- Closes the underside of a five-sided control box on a wrapping machine's mast.
- Datum: the inside face of the box's back sheet, on the mast's centre-line.
- The box's skin is 1.9 mm steel, folded with a 2 mm inside radius. Its outer corners, as (ahead, right) in mm: (0, 85), (125, 85), (171, 26), (11, -100), (0, -86).
- The plate must lie inside the skin, flush with its lower edge, and be joined to skin and back sheet.
- It carries nothing; the controls are on other faces.
- Indoors, with some condensation. The box is painted after joining.
- One per machine, 150 machines a year.

The box gives the outline, so what is left to decide is the sheet, the fit and where water goes.

I use 1.9 mm S235, the skin's own thickness, so that both edges take the weld alike. The outline follows the inside of the skin with a gap of 0.3 mm a side (an inset of 2.2 mm from the skin's outside). Laser cutting strays by about 0.1 mm and folding by a few tenths, so with a close fit of 0.04 mm a side many plates would not go in. A gap of 0.3 mm still lets the plate locate itself and keeps the weld small.

The skin's folds have a 2 mm inside radius, and a sharp corner would foul them. The plate's corners there are rounded to 2.5 mm. The two corners at the back sheet stay sharp.

One 4 mm hole, 64 mm ahead of the back sheet and near the middle of the plate, drains condensation. The plate is laser-cut complete and needs no fold.

CAD program (FreeCAD, mm):

```python
"""Desk bottom. The origin lies on the mast's centre-line, 11.9 mm behind the inside face of the back sheet; ahead is -x, right is +y, and the plate's underside is at z = 0."""

import math
import FreeCAD as App
import Part
from FreeCAD import Vector

GAUGE_16 = 1.52
GAUGE_14 = 1.9
GAUGE_11 = 3.04
GAUGE_10 = 3.42
BEND_R = {GAUGE_16: 1.6, GAUGE_14: 2, GAUGE_11: 3.2, GAUGE_10: 4}
MAST_X = -10
DESK_AT = (-103, -37)
DESK_TURN = 38
DESK_W = 204
DESK_HALF = 85
BEACON_AT = (-76, 2)


def polar(r, angle, about=(0, 0)):
    return about[0] + r * math.cos(math.radians(angle)), about[1] + r * math.sin(math.radians(angle))


def desk_corners(inset=0.0):
    """The box from above, so far inside its skin: on the mast at the far side, round its face, and back to the mast."""
    wall, face = MAST_X - GAUGE_14, polar(inset, 90 - DESK_TURN, DESK_AT)
    left, right = polar(DESK_W / 2 - inset, 180 - DESK_TURN, face), polar(DESK_W / 2 - inset, -DESK_TURN, face)
    slope, far = math.tan(math.radians(90 - DESK_TURN)), DESK_HALF - inset
    return [(wall, far), (left[0] + (far - left[1]) / slope, far), left, right, (wall, right[1] + (wall - right[0]) * slope)]


ports = [(4, BEACON_AT)]

corners = [Vector(x, y, 0) for x, y in desk_corners(GAUGE_14 + 0.3)]  # the gap to the skin takes up what cutting and folding stray
part = Part.Face(Part.makePolygon(corners + corners[:1])).extrude(Vector(0, 0, GAUGE_14))
upright = [e for e in part.Edges if abs(e.CenterOfMass.z - GAUGE_14 / 2) < 0.01]
part = part.makeFillet(BEND_R[GAUGE_14] + 0.5, [e for e in upright if e.CenterOfMass.x < MAST_X - 5])
for d, p in ports:
    part = part.cut(Part.makeCylinder(d / 2, GAUGE_14 + 2, Vector(p[0], p[1], -1)))

result = part
Part.show(result)
```
